The track sprocket's steel hub slides onto a 30 mm shaft against a shoulder, and this piece must hold it there. The hub's outer face is 50 mm across with a 31 mm mouth and an 8 mm wide keyway that reaches 18.3 mm from the axis, and stands 1 mm beyond the shaft's end, which has an M10 thread 20 mm deep on its axis; the screw's head is 16 mm across and pulls with 10 kN. In a hard turn the track pushes sideways with up to 630 N, all of it in mud and water, and 60 pieces are needed a year.

The washer has to bridge a 31 mm mouth, which a standard M10 washer of 20 mm would fall into. At 42 mm across it rests on a band about 5 mm wide round the hub's mouth, of which about 2 mm is left outside the keyway, and stays inside the hub's 50 mm.

Because the shaft ends 1 mm short, the washer presses only on the hub, and the whole 10 kN holds it to the shoulder. That is about 16 times the track's side push.

Thickness follows from bending between the screw's head and the mouth. Taken across a diameter, 6 mm gives about 150 MPa at 10 kN, which 304 stainless bears.

It is turned from bar, with a 10.5 mm bore and 0.4 mm chamfers. Stainless needs no coating under the screw's head.

The model, in FreeCAD:

```python
"""End washer."""

import FreeCAD as App
import Part
from FreeCAD import Vector

AXLE_D = 20
SHOULDER_D = 25


def turned(corners):
    """Revolves corners (diameter, height) about the Z axis; a third number is a chamfer."""
    points, half = [Vector(c[0] / 2, 0, c[1]) for c in corners], []
    for k, (corner, p) in enumerate(zip(corners, points)):
        size = corner[2] if len(corner) > 2 else 0
        if size > 0:
            for q in (points[k - 1], points[(k + 1) % len(points)]):
                d = q - p
                half.append(p + d * (size / d.Length))
        else:
            half.append(p)
    face = Part.Face(Part.makePolygon(half + half[:1]))
    return face.revolve(Vector(0, 0, 0), Vector(0, 0, 1), 360)


def ring(bore, outside, z0, z1, edge=0):
    return [(bore, z0, edge), (outside, z0, edge), (outside, z1, edge), (bore, z1, edge)]


def sleeve(length, outside=SHOULDER_D, bore=AXLE_D + 0.2):
    return turned(ring(bore, outside, 0, length, 0.4))


def make_end_washer():
    return sleeve(6, 42, 10.5)


result = make_end_washer()
Part.show(result)
```
